All cables of an industrial robot enter through one box on its cast base. Datum: the centre of the box's mounting face.

- Four M8 threads in the base at ±95 and ±45 mm.
- The harness passes through the mounting face in a rubber grommet of 110 mm. The grommet sits in the middle, and its hole for the harness 30 mm lower.
- An M8 earth stud at +70, −62 mm.
- The sockets sit on a flat plate of 260 x 190 mm, parallel to the mounting face and about 190 mm from it, on a 3 mm rubber gasket.
- Fitters must connect the wires with that plate already closed.
- IP65, hosed down, 0 to 55 °C; knocks from pallets and tools.
- 200 a year, with little money for tooling.

Wiring behind a closed plate means a second way in. One side therefore has a hatch with a 160 mm square rim and an opening 148 mm across, large enough for a hand.

The box is a sand casting in A356. A simple pattern with a core box is affordable at 200 a year, and there are no seams to leak as in a folded box. Walls are 6 mm against knocks, with 1.5° of draft, widening toward the plate. The hatch's rim, as cast, stands 6 mm out past the front edge and would tear the sand as the pattern is drawn. The core therefore reaches out through the hatch and forms the rim, and the pattern has a print for it up to the parting at the front.

Sealing depends on flat rims, so the front and the hatch are milled. Each has four M5 threads 15 mm deep. At the front they sit in thickened corners, outside the gasket's opening.

The floor has four 9 mm holes for the mounting screws, one for the earth stud, and the 110 mm bore for the grommet. The screw heads lie inside the box, so each needs a sealing washer. Water can come in by the earth stud's hole too, so the stud needs a sealing collar.

CAD program (build123d, mm):

```python
"""Connector box."""

from collections import namedtuple
from functools import cache
from build123d import *

FINE = 1.5
FLIP = Rot(180, 0, 0)
PITCH = {3: 0.5, 4: 0.7, 5: 0.8, 6: 1, 8: 1.25, 10: 1.5, 12: 1.75, 16: 2, 20: 2.5, 24: 3}
Seat = namedtuple("Seat", "at d high cored fits", defaults=(0, False))
Holes = namedtuple("Holes", "at d deep tapped sunk fine reamed cone", defaults=(False, None, None, False, 0))


def left(x, y, z):
    return Pos(x, y, z) * FLIP


def lift(z):
    return Pos(0, 0, z)


def outline(*corners):
    """A face through corners (x, y) or (x, y, corner radius)."""
    area = sum(a[0] * b[1] - b[0] * a[1] for a, b in zip(corners, corners[1:] + corners[:1]))
    with BuildSketch() as sketch:
        Polygon(*[c[:2] for c in corners[:: 1 if area > 0 else -1]], align=None)
        for x, y, r in (c for c in corners if len(c) == 3):
            fillet(sketch.vertices().sort_by_distance((x, y, 0))[0], r)
    return sketch.sketch


def oblong(wide, high, r, x=0, y=0):
    return [(x + i * wide / 2, y + j * high / 2, r)[: 3 if r else 2] for i, j in ((-1, -1), (1, -1), (1, 1), (-1, 1))]


def turned(*corners, at=Pos(), mode=Mode.ADD):
    """Revolves the corners (r, z) about the Z of a place."""
    revolve(at * (Plane.XZ * outline(*corners)), Axis(at.position, at.z_axis.direction), mode=mode)


def lead_in(seat):
    return 1 if seat.high > 10 else 0.5


def mill(seats):
    for seat in seats:
        r, lead = seat.d / 2, lead_in(seat)
        turned((0, 0), (r, 0), *([(r, seat.high - lead), (r + lead, seat.high)] if seat.fits else [(r, seat.high)]), (0, seat.high), at=seat.at, mode=Mode.SUBTRACT)


def pitch_of(holes):
    return holes.fine or PITCH[holes.d]


def drill(*groups):
    for holes in groups:
        r, deep = holes.d / 2, holes.deep
        tip = [(r, -deep), (0, -deep)]
        if holes.tapped:
            core, drilled = r - pitch_of(holes) / 2, deep + 3 * pitch_of(holes)
            tip = [(r, -deep), (core, -deep), (core, -drilled), (0, -drilled - 0.6 * core)]
        mouth = [(holes.sunk[0] / 2, 0), (holes.sunk[0] / 2, -holes.sunk[1]), (r, -holes.sunk[1])] if holes.sunk else [(holes.cone / 2, 0), (r, r - holes.cone / 2)] if holes.cone else [(r, 0)]
        cutter = Solid.revolve((Plane.XZ * outline((0, 0), *mouth, *tip)).face(), 360, Axis.Z)
        add([place * cutter for place in holes.at], mode=Mode.SUBTRACT)


BOX_SCREWS = [Pos(x, y) for x in (-95, 95) for y in (-45, 45)]
EARTH_STUD = Pos(70, -62)
CONVERTER_SCREWS = [Pos(x, y) for x in (-62, 62) for y in (-45, 45)]
Plate = namedtuple("Plate", "thick corners windows holes seats grooves", defaults=((), (), (), ()))


def mirrored(*half):
    """An outline from its right half."""
    return [*half, *[(-x, *rest) for x, *rest in half[::-1]]]


def rounds(places, d):
    return [(at.position.X, at.position.Y, d) for at in places]


def through(places, size, thick, fine=None):
    return Holes([lift(thick) * at for at in places], size, thick + 2 * PITCH[size], True, fine=fine)


CONNECTOR_BOX, CONVERTER_BOX, BOX_WALL, BOX_DRAFT = (260, 190, 190), (210, 196, 62), 6, 1.5
GASKET_T = 3
HATCH = (160, 160)  # the inlets are wired through it, and their plate stays on the box
HATCH_AT = Pos(CONNECTOR_BOX[0] / 2 + 4, 0, 98) * Rot(0, 90, 0)
BOARD_X = -28
BOARD_SCREWS = [Pos(x, y) for x in (-48, 42) for y in (-51.5, 51.5)]
GLAND_Y, GLAND_Z = (-62.5, -37.5, -12.5, 12.5, 37.5, 62.5), 28
GLANDS = [Pos(CONVERTER_BOX[0] / 2, y, CONVERTER_BOX[2]) * Rot(0, 90 + BOX_DRAFT, 0) * Pos(CONVERTER_BOX[2] - GLAND_Z, 0) for y in GLAND_Y]


def lid_screws(box):
    return [Pos(x, y) for x, y in oblong(box[0] - 24, box[1] - 24, 0)]


def gasket(box):
    x, y = box[0] / 2 - BOX_WALL, box[1] / 2 - BOX_WALL
    return Plate(GASKET_T, oblong(*box[:2], 14), [*rounds(lid_screws(box), 10), mirrored((x - 24, -y), (x, 24 - y), (x, y - 24), (x - 24, y))])


@cache
def box_casting(box):
    long, wide, deep = box
    with BuildPart() as shell:
        with BuildSketch(Plane.XY.offset(deep)):
            RectangleRounded(long, wide, 14)
        extrude(amount=-deep, taper=BOX_DRAFT)
        with BuildSketch(Plane.XY.offset(deep)):
            Rectangle(long - 2 * BOX_WALL, wide - 2 * BOX_WALL)
            with GridLocations(long, wide, 2, 2):
                RectangleRounded(40, 40, 8, mode=Mode.SUBTRACT)
        extrude(amount=BOX_WALL - deep, taper=BOX_DRAFT, mode=Mode.SUBTRACT)
        extrude(shell.faces().sort_by(Axis.Z)[-1], 2)
        if box == CONNECTOR_BOX:
            extrude(HATCH_AT * lift(2) * outline(*oblong(*HATCH, 14)), -24)
            extrude(HATCH_AT * lift(2) * outline(*gasket(HATCH).windows[-1]), -24, mode=Mode.SUBTRACT)
    return shell.part


BOX_HOLES = {CONNECTOR_BOX: [Holes([lift(BOX_WALL) * at for at in BOX_SCREWS + [EARTH_STUD]], 9, BOX_WALL), Holes([HATCH_AT * at for at in lid_screws(HATCH)], 5, 15, True)],
             CONVERTER_BOX: [Holes([lift(BOX_WALL) * at for at in CONVERTER_SCREWS], 6.6, BOX_WALL), through([Pos(BOARD_X, 0) * at for at in BOARD_SCREWS], 3, BOX_WALL), Holes(GLANDS, 16, BOX_WALL + 4, True, fine=FINE)]}
BOX_WAY = Seat(left(0, 0, BOX_WALL + 1), 110, BOX_WALL + 1)


def lid_taps(box):
    return Holes([lift(box[2]) * at for at in lid_screws(box)], 5, 15, True)


box = CONNECTOR_BOX

with BuildPart() as shell:
    add(box_casting(box))
    split(bisect_by=Plane.XY.offset(box[2]), keep=Keep.BOTTOM)
    drill(lid_taps(box), *BOX_HOLES[box])
    if box == CONNECTOR_BOX:
        mill([BOX_WAY])
        split(bisect_by=Plane(HATCH_AT), keep=Keep.BOTTOM)

result = shell.part
```
